- The upper side of this prosthetic forearm is hollowed near the elbow, so that the upper arm can fold into it. The part closes that hollow and is the battery's door.
- Datum: elbow axis; X to the hand, Y to the underside, Z sideways.
- Keep free a cylinder of 39.5 mm radius. Its axis passes X = 20.5, Y = -19.6 and rises toward -Y at 33° as X grows.
- The elbow ball sweeps a radius of about 43.5 mm.
- Screw seats at X = 70, Y = 5.5, Z = ±14.5, for 2.9 mm tapping screws driven from above.
- A balance spring needs Z = ±10.5 free up to X = 70, below Y = -3. A lead guide 8 mm across lies at X = 66 to 74, Y = 1.5, Z = -24.
- The shell's wall is 5.5 mm up to X = 100, then 2.4 mm. The cover must lift straight out toward -Y.

The free cylinder decides the shape: the cover is a trough, 1.6 mm thick, whose inner face lies at 39.7 mm radius, just outside the room to be kept. It is sintered in PA12, since a trough cut off by a curved forearm has no simple edge to bend or mill.

It begins at X = 46, beyond the elbow ball's sweep. Its sides are cut to the shell's inside with 0.3 to 0.4 mm of gap. They are also trimmed to that outline shifted by 3.5 mm, so the cover doesn't catch under the shell when it is lifted. This second cut goes deeper and leaves a slit, about 1.5 mm wide at the elbow end and 4 mm toward the hand. On the -Z side, where the shell's rim lies lower, it grows to over 6 mm near X = 76. The cover keeps out neither water nor dirt, and the battery and plugs beneath aren't sealed, so the forearm must be kept dry and clean.

Two posts, 8 mm across, stand on the seats at Y = 5.5. The heads sink in from above and clamp 2 mm of nylon, so nothing stands into the fold. The spring's room cuts right through the trough: a slot 21 mm wide runs from the elbow end to about X = 68. The hollow stays open there, so the part misses its task of closing it. No cover could do so: at X = 46 the spring's room reaches 14 mm into the free cylinder. Only a balance spring that stays below the trough would let the hollow be closed. Until then, fingers must keep out of it while the elbow moves. The lead guide lies clear below the trough, which needs no notch for it. Two screws are all that hold it, which suits a battery door.

The part in CadQuery (millimetres):

```python
"""Scoop cover."""

import math
import cadquery as cq

FOREARM = 231  # elbow axis to the back of the wrist base
LEAD_Z = -24
LEAD_EYES = [((40, 44), 11), ((66, 74), 1.5)]
EYE = (8, 4.8)
TONGUE_END = 72
TONGUE_Y = (2, 18)
ARM_END = 24
FOREARM_ROWS = [(-5, -44, 46, -39, 39, 2.1), (4, -44, 49.5, -41, 41, 2.3), (24, -44, 51, -41.5, 41.5, 2.5), (44, -36, 50.5, -41.5, 41.5, 2.5), (64, -29, 49, -40.7, 40.7, 2.5), (82, -25.5, 48, -39, 39, 2.4), (100, -24.3, 46, -37, 37, 2.3),
                (130, -23.7, 41.5, -33.5, 33.5, 2.2), (158, -23.8, 36.5, -30.5, 30.5, 2.1), (180, -24.2, 32, -28, 28, 2.05), (202, -25.1, 28.3, -26.5, 26.5, 2), (230, -26, 26, -26, 26, 2)]
FOREARM_WALL, FOREARM_SIDES = 2.4, (5.5, 100)  # beside the scoop the wall is thicker, up to this x
SCOOP = [(24, -10, -10), (50, -17, -6.5), (76, -25, -9), (101, -33, -17), (131, -50, -34)]  # x, and y on the outer and the inner side
SCOOP_R, SCOOP_AT, SCOOP_SLOPE = 39.5, (42, 13.5), 33  # room for the socket and the ball
BULKHEAD_X = 70
SCOOP_SCREW_Z = 14.5
BALANCE_ROOM = 10.5
SLIP_T = 1
FAR = 150


def polar(r, angle):
    return r * math.cos(math.radians(angle)), r * math.sin(math.radians(angle))


def rod(d, a, b):
    a, b = cq.Vector(a), cq.Vector(b)
    return cq.Solid.makeCylinder(d / 2, (b - a).Length, a, b - a)


def slab(xs, ys, zs):
    return cq.Solid.makeBox(*(abs(b - a) for a, b in (xs, ys, zs)), cq.Vector(min(xs), min(ys), min(zs)))


def across(x0, x1):
    return slab((x0, x1), (-FAR, FAR), (-FAR, FAR))


def blend(rows, x):
    """The row at x, on curves that pass through the given rows and never overshoot them."""
    k = max([0, *(i for i, r in enumerate(rows[:-1]) if r[0] <= x)])
    rate = lambda i, j: (rows[i + 1][j] - rows[i][j]) / (rows[i + 1][0] - rows[i][0])

    def slope(i, j):
        p, q = rate(max(i - 1, 0), j), rate(min(i, len(rows) - 2), j)
        return 2 * p * q / (p + q) if p * q > 0 else 0

    a, b = rows[k], rows[k + 1]
    h = b[0] - a[0]
    t = min(max((x - a[0]) / h, 0), 1)
    return (x, *((1 + 2 * t) * (1 - t) ** 2 * a[j] + t * (1 - t) ** 2 * h * slope(k, j) + t * t * (3 - 2 * t) * b[j] + t * t * (t - 1) * h * slope(k + 1, j) for j in range(1, len(a))))


def row_at(rows, x, wall):
    row, before, after = (blend(rows, x + step) for step in (0, -4, 4))
    return (x, *(row[j] + wall * math.hypot(1, (after[j] - before[j]) / 8) * (1 if j % 2 else -1) for j in range(1, 5)), row[5])


def on_row(row, angle):
    """The point of a section at an angle from +Y toward +Z."""
    c, s = polar(1, angle)
    r = (abs(c) ** row[5] + abs(s) ** row[5]) ** (-1 / row[5])
    y, z = ((row[j] + row[j + 1]) / 2 for j in (1, 3))
    return cq.Vector(row[0], y + r * c * abs(row[2 if c > 0 else 1] - y), z + r * s * abs(row[4 if s > 0 else 3] - z))


def ring(row, count=32):
    """A closed curve around a section; it starts on the inner side."""
    points = [on_row(row, (275 + 360 * k / count) % 360) for k in range(count)]
    return cq.Wire.assembleEdges([cq.Edge.makeSpline(points, periodic=True, parameters=list(range(count + 1)))])


ARM = [(0, -11), (ARM_END, -10), (ARM_END, 11), (18, 11.3), (5, 19.8), (-3, 10)]
SCOOP_SCREWS = [(BULKHEAD_X, side * SCOOP_SCREW_Z) for side in (1, -1)]
SCOOP_SEAT = 5.5


def forearm_body(wall, count=24):
    """The room a wall inside the forearm, a smooth solid along X through its rows."""
    a, b = FOREARM_ROWS[0][0] - 1, FOREARM - SLIP_T
    return cq.Solid.makeLoft([ring(row_at(FOREARM_ROWS, a + (b - a) * k / count, wall)) for k in range(count + 1)])


def along_socket(radius):
    """The socket's front where it lies in the scoop at full flexion."""
    way = cq.Vector(*polar(1, -SCOOP_SLOPE))
    centre = cq.Vector(*SCOOP_AT) + cq.Vector(way.y, -way.x) * SCOOP_R
    return rod(2 * radius, centre - way * 8, centre + way * 120)


def scoop():
    """All that lies above the scoop's rim, which falls toward the body."""
    sides = []
    for k, z in ((1, 42), (2, -42)):
        outline = [*((row[0], row[k]) for row in SCOOP), (-20, -60), (-20, 25), *ARM[4:1:-1]]
        sides.append(cq.Wire.makePolygon([cq.Vector(x, y, z) for x, y in outline], close=True))
    return cq.Solid.makeLoft(sides, True)


def thick_sides(gap):
    wall, end = FOREARM_SIDES
    return cq.Workplane(obj=across(29, end + gap)).cut(forearm_body(wall + gap))


cover = cq.Workplane(obj=along_socket(SCOOP_R + 1.8))
for x, z in SCOOP_SCREWS:
    cover = cover.union(rod(8, (x, -12, z), (x, SCOOP_SEAT, z)))

cover = (
    cover.cut(along_socket(SCOOP_R + 0.2))
    .intersect(forearm_body(FOREARM_WALL + 0.3))
    .intersect(forearm_body(FOREARM_WALL + 0.4).translate(cq.Vector(0, 3.5, 0)))  # so that it lifts straight out
    .cut(thick_sides(0.4))
    .cut(thick_sides(0.5).translate((0, 3.5, 0)))
    .cut(scoop())
    .cut(across(-20, 46))
    .cut(slab((0, BULKHEAD_X), (-3, 40), (-BALANCE_ROOM, BALANCE_ROOM)))
)

for side in (1, -1):
    cover = cover.cut(slab((0, TONGUE_END + 3), (TONGUE_Y[0] - 2, 40), (side * 31, side * 50)))

for (x0, x1), y in LEAD_EYES[1:]:
    cover = cover.cut(slab((x0 - 0.4, x1 + 0.4), (y - EYE[0] / 2 - 0.4, 40), (-50, LEAD_Z + EYE[0] / 2 + 0.4)))

for x, z in SCOOP_SCREWS:
    for d, y in ((3.2, 10), (6, SCOOP_SEAT - 2)):
        cover = cover.cut(rod(d, (x, -20, z), (x, y, z)))

result = cover
```
